A 0.8 kg sensor pod hangs under a drone's nose on rubber dampers. This bracket joins them to the hull. Datum: centre of the pod's lower seat, x forward, z up.
- Hull: deck top at z 134, M3 threads at x −66 and −56, y ±25. The front wall is at x −51, and flat from z 98.5 to 131.5, between 2.5 mm rounds on the hull's edges. Cooling fins, 37.5 mm wide, stand 11 mm out of it from z 107 to 129.
- Dampers: four pairs, at front, rear and both sides. Each pair's axis starts at radius 35.5, z 72.5, and leans outward 35°. The two dampers stand 31 mm apart across it. They button into 6 mm holes in a 2 mm seat, 12 mm up the axis.
- Midway in each pair, an M3 screw comes up the axis to hold a catch pin against that seat.
- A cover screws down with M3 at x −14.5, y ±25, z 136.
- The pod's cables rise through the middle.

Landings reach 12 g. Outdoors, 50 a year.

Four tilted seats joined to a deck and a wall make a shape that is hard to mill or mould, so I print it in PA12.

It is a star of upright webs, 2 mm thick. They run from two posts and the hull's front to the four damper seats, and leave the middle open for cables. Upright webs are deep in the direction of the load. Two curved buttresses, 5 mm thick, stiffen the way down from the deck.

A landing gives 0.8 × 12 × 9.81 = 94 N, some 51 mm ahead of the wall. A plate bears on the wall down to z 99, 35 mm below the deck. The screws on the deck then hold 94 × 51 / 35 = 137 N in shear, or 34 N each. A window in the plate clears the fins by 1.5 mm a side.

Each damper seat has a raised rim, and a 13 mm boss with a 6 mm long insert for the catch pin's screw. The posts carry inserts for the cover.

The part in CadQuery (millimetres):

```python
"""Pod carrier. Star of thin webs from the deck to the four damper saddles, about the pod's origin."""

import math
import cadquery as cq


def grid(length, width, x=0):
    return [(x + i * length / 2, j * width / 2) for i in (1, -1) for j in (1, -1)]


M3_CLEAR = 3.4
INSERT_D = 4
INSERT_L = 4
LONG_INSERT_L = 6
HULL_Z = 190
HULL_L = 134
HULL_H = 38
SINK_FINS = 9
SINK_FIN_T = 1.5
SINK_GAP = 3
SINK_W = SINK_FINS * (SINK_FIN_T + SINK_GAP) - SINK_GAP
DECK_Z = HULL_Z + HULL_H
POD_X = 118
POD_Z = 94
MOUNT_R, MOUNT_Z, MOUNT_TILT, DAMPER_PITCH = 35.5, 72.5, 35, 31
SADDLE_D = 19
BALL_H = 12
SEAT_T = 2
RIM_H = 3
RIM_T = 1.4
NECK_D = 6
CATCH_BOSS, CATCH_TOP, CATCH_MOUTH = 13, 24.5, 5
POST_X = -14.5
POST_Y = 25
POST_D = 9
POST_TOP = 136
RAIL_SCREWS, RAIL_W, RAIL_H = grid(10, 2 * POST_Y, 57), 16, 8  # on the deck
WEB_T, WEB_Z, WEB_TOP, WEB_END, WEB_ROOT = 2, 90, 128, 97, 140
BUTTRESS, BUTTRESS_T = ((-48, 142), (-31, 133), (-22, 118)), 5  # x and z along its curved back


def rod(d, z0, z1, points=((0, 0),)):
    """A cylinder along z at each point."""
    return cq.Workplane("XY", origin=(0, 0, z0)).pushPoints(points).circle(d / 2).extrude(z1 - z0)


def block(x0, x1, y0, y1, z0, z1):
    return cq.Workplane("XY", origin=(x0, y0, z0)).box(x1 - x0, y1 - y0, z1 - z0, centered=False)


def slab(length, width, z0, z1):
    """A block with round ends."""
    return cq.Workplane("XY", origin=(0, 0, z0)).slot2D(length, width).extrude(z1 - z0)


def turned(profile):
    """A body of revolution about z from (radius, z) corners."""
    return cq.Workplane("XZ").polyline(profile).close().revolve(360, (0, 0), (0, 1))


def turn(angle):
    return cq.Location((0, 0, 0), (0, 0, 1), angle)


def mount_place(angle):
    """On the pod: z along a damper pair's axis, x from one damper to the other."""
    tilt = cq.Location((MOUNT_R, 0, MOUNT_Z), (0, 1, 0), MOUNT_TILT)
    return turn(angle) * tilt * turn(90)


MOUNTS = [mount_place(a) for a in (0, 90, 180, 270)]
DAMPER_SEATS = [(DAMPER_PITCH / 2, 0), (-DAMPER_PITCH / 2, 0)]


def web(start, end, top, bottom=((0, WEB_Z), (1, WEB_Z))):
    """An upright plate from one point of the plan to another; top and bottom are (share of the way, z) corners."""
    origin = cq.Vector(*start, 0)
    way = cq.Vector(*end, 0) - origin
    plane = cq.Plane(origin, way, way.cross(cq.Vector(0, 0, 1)))
    corners = [(s * way.Length, z) for s, z in (*bottom, *top[::-1])]
    return cq.Workplane(plane).polyline(corners).close().extrude(WEB_T / 2, both=True)


deck, wall = DECK_Z - POD_Z, HULL_L / 2 - POD_X
boss = MOUNT_R + (CATCH_TOP - CATCH_BOSS / 2) * math.sin(math.radians(MOUNT_TILT)) - 1
rails = [(x - POD_X, y) for x, y in RAIL_SCREWS]

carrier = cq.Workplane("XY")
for side in (1, -1):
    post, root = (POST_X, side * POST_Y), (wall + 1.5, side * (POST_Y + 1))
    carrier = (
        carrier
        .union(web(post, (boss, 0), ((0, WEB_TOP), (1, WEB_END))))
        .union(web(post, (0, side * boss), ((0, WEB_TOP), (1, WEB_END))))
        .union(web(
            (wall + 0.5, side * 5), (wall + 12, side * 5),
            ((0, WEB_Z + 12), (0.4, WEB_Z + 12), (1, WEB_Z - 2)),
            ((0, WEB_Z - 1), (1, WEB_Z - 4)),
        ))  # holds the rear saddle
        .union(web(
            root, (0, side * boss),
            ((0, WEB_ROOT), (0.2, deck + 2.5), (0.45, deck - 6), (0.7, deck - 18), (1, WEB_END)),
            ((0, WEB_Z + 9), (0.8, WEB_Z + 3), (1, WEB_Z)),
        ))
        .union(web(
            (root[0], post[1]), post,
            ((0, WEB_ROOT - 1), (1, POST_TOP - 3)),
            ((0, WEB_Z + 12), (1, WEB_Z + 9)),
        ))
        .union(rod(POST_D, WEB_TOP - 6, POST_TOP, [post]))
        .union(rod(4.5, WEB_Z, WEB_TOP, [post]))
        .cut(rod(INSERT_D, POST_TOP - INSERT_L, POST_TOP, [post]))
        .cut(rod(M3_CLEAR, POST_TOP - 8, POST_TOP, [post]))
    )
    buttress = (  # curved buttress between the webs
        cq.Workplane("XZ", origin=(0, side * (POST_Y + BUTTRESS_T / 2), 0))
        .moveTo(*BUTTRESS[0])
        .threePointArc(BUTTRESS[1], BUTTRESS[2])
        .lineTo(BUTTRESS[1][0] - 4, BUTTRESS[2][1])
        .lineTo(BUTTRESS[0][0], deck)
        .close()
        .extrude(BUTTRESS_T / 2, both=True)
    )
    carrier = carrier.union(buttress).union(
        block(rails[2][0] - 4.5, wall + 4, post[1] - RAIL_W / 2, post[1] + RAIL_W / 2, deck, deck + RAIL_H)
    )

carrier = (
    carrier
    .union(block(wall, wall + 2.5, -POST_Y - 4, POST_Y + 4, WEB_Z + 9, deck + 1))  # bears on the hull's front wall
    .union(block(wall, wall + 6, -POST_Y - 3, POST_Y + 3, WEB_Z + 9, WEB_Z + 15))
    .cut(block(wall, wall + 2.5, -SINK_W / 2 - 1.5, SINK_W / 2 + 1.5, WEB_Z + 15, deck - 4.5))  # window for the heat sink
    .cut(rod(M3_CLEAR, deck, deck + RAIL_H, rails))
)

top = BALL_H + SEAT_T
r = CATCH_BOSS / 2
saddle = slab(DAMPER_PITCH + SADDLE_D, SADDLE_D, BALL_H, top + RIM_H)
recess = slab(DAMPER_PITCH + SADDLE_D - 2 * RIM_T, SADDLE_D - 2 * RIM_T, top, top + RIM_H)
catch = turned([(0, top - 1), (r, top - 1), (r, CATCH_TOP - 5), (r - 0.6, CATCH_TOP - 2.6), (r - 2, CATCH_TOP), (0, CATCH_TOP)])
holes = [
    rod(INSERT_D, BALL_H - 1, BALL_H + LONG_INSERT_L),
    rod(M3_CLEAR, BALL_H, CATCH_TOP),
    rod(CATCH_MOUTH, CATCH_TOP - 4, CATCH_TOP + 10),
    *[rod(NECK_D, BALL_H - 1, top + 1, [seat]) for seat in DAMPER_SEATS],
]
for mount in MOUNTS:
    carrier = (
        carrier
        .union(saddle.val().moved(mount))
        .cut(recess.val().moved(mount))
        .union(catch.val().moved(mount))
    )
    for hole in holes:
        carrier = carrier.cut(hole.val().moved(mount))

result = carrier
```
